Please design the rotating output of a planetary gearmotor. It carries the customer's arm and three planets. Stations are in mm behind the output face.

- Face: ISO 9409-1-50-7-M6.
- Lip seal, 65 mm bore: 7.5 to 14.5.
- Tapered roller bearings 55 × 80 × 17: 15 to 32 and 52 to 69. Behind them come a 0.5 shim and a 6 wide M55 × 1.5 nut.
- Planets, 26.6 across: 35 to 49, on a 21 mm radius, 15 long over their washers. Their 8 mm pins go in from behind and reach from 25 to 71.
- Sun, 18.2 across, from behind. Its tip runs in an 8 × 22 × 7 ball bearing at 20 to 27.
- Sealing cap, 30 × 6, in front of that bearing.
- Next stage: a 25 mm hub enters from 66, and arms turn from 76.

Loads are 110 Nm, 1,750 N on each pin, and 8,580 N across the face. It runs in oil. 400 a year.

Flange and planet cage are one piece, turned from heat-treated 42CrMo4 bar, so neither the torque nor the 8,580 N crosses a joint.

Three windows, 30 wide and 15.2 long, take the planets from the side. They leave 1.7 mm beside each planet and 0.1 mm of play at each washer. The webs between them reach from 17 mm off the axis to the 27.5 mm outside.

The pin holes are blind at 25, which stops the pins in front. They are 7.99 there and 8.01 in the rear cheek. Only 2.5 mm of wall lies between these holes and the bearing seats, and a harder press would push the seats out of round. One groove, 38 mm across at station 71, takes a snap ring that holds all three pins.

The bore is 27 mm behind the sun's bearing, which clears the next stage's hub by 1 mm all round. A 19 mm neck forms the bearing's shoulder. Bearing seats are 55.025 for a press fit, and are ground in one holding, true to the pin holes.

The part in FreeCAD (millimetres):

```python
"""Output carrier. Output flange and planet cage in one."""

import math

import FreeCAD as App
import Part
from FreeCAD import Vector

LEAD = 0.5                      # lead-in chamfer
EDGE = 0.3                      # broken edge
PITCH = {2.5: 0.45, 3: 0.5, 4: 0.7, 5: 0.8, 6: 1, 8: 1, 12: 1.5, 55: 1.5}
DRILL_POINT = 140
PILOT_AT = 15
MODULE = 0.7
SUN_TEETH = 24
PLANET_TEETH = 36
PLANETS = 3
ORBIT = MODULE * (SUN_TEETH + PLANET_TEETH) / 2
OUTPUT_GEARS_AT, OUTPUT_FACE = 35, 14
PIN_D = 8
WASHER_T = 1
END_PLAY = 0.1
RECESS = 0.5
CHEEK = WASHER_T - RECESS + END_PLAY                    # from a planet's face to the carrier
FLANGE_D = 118
UNDERCUT_W, UNDERCUT = 1.3, 0.5
MAIN_BORE = 55
MAIN_W = 17
MAIN_JOURNAL = MAIN_BORE + 0.025
RELIEF_W = 3
REAR_CUP_AT = OUTPUT_GEARS_AT + OUTPUT_FACE + RELIEF_W
HUB_D, HUB_LEN, HUB_BORE, HUB_BORE_LEN, SEAL_TRACK_D = 63, 6, 31.5, 7, 65
OUTPUT_PCD, OUTPUT_HOLES, OUTPUT_THREAD, OUTPUT_DOWEL, OUTPUT_DOWEL_DEPTH = 50, 8, 10, 6, 7  # depths
CAP_D = 30
CAP_END = 17
PILOT_BEARING, PILOT_BEARING_AT = (8, 22, 7), 20        # 608
PILOT_BEARING_END = PILOT_BEARING_AT + PILOT_BEARING[2]
CARRIER_NECK, CARRIER_BORE, CARRIER_BORE_AT = 19, 27, 30
WINDOW_W, WINDOW_R, WINDOW_FLOOR = 30, 3.5, 6
OUTPUT_PIN_AT, OUTPUT_PIN_END, SNAP_ROOM_AT = 25, 71, 70.5
PIN_FIT = 0.01                  # so tight in the front cheek and so loose in the rear one: the bearing seats over them stay round
SNAP_RING_D = 37
SNAP_GROOVE_D = 38
SNAP_GROOVE_W = 1.3
SHIM_AT = REAR_CUP_AT + MAIN_W
SHIM_T = 0.5
NUT_AT = SHIM_AT + SHIM_T
NUT_W = 6
CARRIER_END = NUT_AT + NUT_W
OUTPUT_CARRIER = (
    [(HUB_D, 0, LEAD), (HUB_D, HUB_LEN), (SEAL_TRACK_D, HUB_LEN, LEAD), (SEAL_TRACK_D, PILOT_AT, EDGE), (MAIN_JOURNAL, PILOT_AT),
     (MAIN_JOURNAL, SHIM_AT), (MAIN_BORE, SHIM_AT), (MAIN_BORE, CARRIER_END, 1)],
    [(HUB_BORE, 0, LEAD), (HUB_BORE, HUB_BORE_LEN), (CAP_D, HUB_BORE_LEN, LEAD), (CAP_D, CAP_END), (PILOT_BEARING[1], CAP_END, LEAD),
     (PILOT_BEARING[1], PILOT_BEARING_END), (CARRIER_NECK, PILOT_BEARING_END), (CARRIER_NECK, CARRIER_BORE_AT), (CARRIER_BORE, CARRIER_BORE_AT),
     (CARRIER_BORE, CARRIER_END)])
SNAP_ROOM = [(CARRIER_BORE, SNAP_ROOM_AT - 1), (CARRIER_BORE, SNAP_ROOM_AT, LEAD), (SNAP_RING_D, SNAP_ROOM_AT), (SNAP_RING_D, CARRIER_END, LEAD)]
PIN_CLIP_GROOVE = (SNAP_RING_D, SNAP_GROOVE_D, OUTPUT_PIN_END, SNAP_GROOVE_W)  # one ring stops all three pins
HUB_UNDERCUT = (HUB_D, HUB_D - 2 * UNDERCUT, HUB_LEN - UNDERCUT_W, UNDERCUT_W)
NUT_RELIEF = (MAIN_JOURNAL, 52.8, SHIM_AT - 2.5, 2.5)
PILOT_CLIP_GROOVE = (PILOT_BEARING[1], 23, PILOT_BEARING_AT - 1.1, 1.1)       # DIN 472


def polar(radius, angle):
    return radius * math.cos(math.radians(angle)), radius * math.sin(math.radians(angle))


def circle_of(pcd, count, start=0):
    return [polar(pcd / 2, start + 360 * k / count) for k in range(count)]


def chamfered(steps):
    """The (radius, station) points of a closed turned outline, with its chamfers cut."""
    plain, points = [(step[0] / 2, step[1]) for step in steps], []
    for k, (step, here) in enumerate(zip(steps, plain)):
        if len(step) == 2:
            points.append(here)
            continue
        for other in (plain[k - 1], plain[(k + 1) % len(plain)]):
            share = step[2] / math.dist(here, other)
            points.append((here[0] + (other[0] - here[0]) * share, here[1] + (other[1] - here[1]) * share))
    return points


def revolved(points):
    """The solid turned about Z from a closed outline of (radius, station) points."""
    outline = [Vector(r, 0, z) for r, z in points]
    face = Part.Face(Part.makePolygon(outline + outline[:1]))
    return face.revolve(Vector(0, 0, 0), Vector(0, 0, 1), 360)


def turned(outside, inside):
    """A turned piece."""
    return revolved(chamfered(outside + inside[::-1]))


def bore(inside):
    """A stepped bore, with its lead-ins, to cut out of a body that is already there."""
    first, last = inside[0][1], inside[-1][1]
    points = chamfered([(2 * FLANGE_D, first), *inside, (2 * FLANGE_D, last)])[1:-1]
    return revolved([(0, first), *points, (0, last)])


def groove(d, floor_d, station, width):
    """The ring to cut for a groove, outside or inside."""
    mouth = d + (0.2 if d > floor_d else -0.2)
    outer, inner = max(mouth, floor_d), min(mouth, floor_d)
    return turned([(outer, station), (outer, station + width)], [(inner, station), (inner, station + width)])


def drilled(d, depth):
    """A blind hole into -Z, with the drill's point."""
    point = d / 2 / math.tan(math.radians(DRILL_POINT / 2))
    return turned([(d, -depth), (d, 0)], [(0, -depth - point), (0, 0)])


def core_depth(size, depth):
    return depth + 2 * PITCH[size]


def tapped(size, depth):
    """A blind tapped hole into -Z: the thread, and the core hole under it."""
    core = drilled(size - PITCH[size], core_depth(size, depth))
    thread = Part.makeCylinder(size / 2, depth, Vector(0, 0, -depth))
    return core.fuse(thread).removeSplitter()


def on_front(points, z=0):
    """Places on a face that looks toward the output."""
    return [App.Placement(Vector(x, y, z), App.Rotation(Vector(1, 0, 0), 180)) for x, y in points]


def on_rear(points, z):
    return [App.Placement(Vector(x, y, z), App.Rotation()) for x, y in points]


PIN_HOLES = circle_of(2 * ORBIT, PLANETS)
OUTPUT_DOWEL_HOLE, *OUTPUT_SCREW_HOLES = circle_of(OUTPUT_PCD, OUTPUT_HOLES)

carrier = turned(*OUTPUT_CARRIER)
carrier = carrier.cut(bore(SNAP_ROOM))
for recess in (HUB_UNDERCUT, NUT_RELIEF, PILOT_CLIP_GROOVE, PIN_CLIP_GROOVE):
    carrier = carrier.cut(groove(*recess))

window_h = OUTPUT_FACE + 2 * CHEEK
window = Part.makeBox(MAIN_BORE / 2, WINDOW_W, window_h,
                      Vector(WINDOW_FLOOR, -WINDOW_W / 2, OUTPUT_GEARS_AT + OUTPUT_FACE / 2 - window_h / 2))
window = window.makeFillet(WINDOW_R, [e for e in window.Edges if e.BoundBox.XLength > 1])
for k in range(PLANETS):
    carrier = carrier.cut(window.rotated(Vector(0, 0, 0), Vector(0, 0, 1), 360 * k / PLANETS))

pin_hole = drilled(PIN_D - PIN_FIT, CARRIER_END - OUTPUT_PIN_AT)
rear_depth = CARRIER_END - OUTPUT_GEARS_AT - OUTPUT_FACE
rear_hole = Part.makeCylinder((PIN_D + PIN_FIT) / 2, rear_depth, Vector(0, 0, -rear_depth))
for place in on_rear(PIN_HOLES, CARRIER_END):
    carrier = carrier.cut(pin_hole.transformed(place.toMatrix()))
    carrier = carrier.cut(rear_hole.transformed(place.toMatrix()))

screw_hole = tapped(6, OUTPUT_THREAD)
for place in on_front(OUTPUT_SCREW_HOLES):
    carrier = carrier.cut(screw_hole.transformed(place.toMatrix()))

dowel_hole = drilled(OUTPUT_DOWEL, OUTPUT_DOWEL_DEPTH)
for place in on_front([OUTPUT_DOWEL_HOLE]):
    carrier = carrier.cut(dowel_hole.transformed(place.toMatrix()))

result = carrier.removeSplitter()
Part.show(result)
```
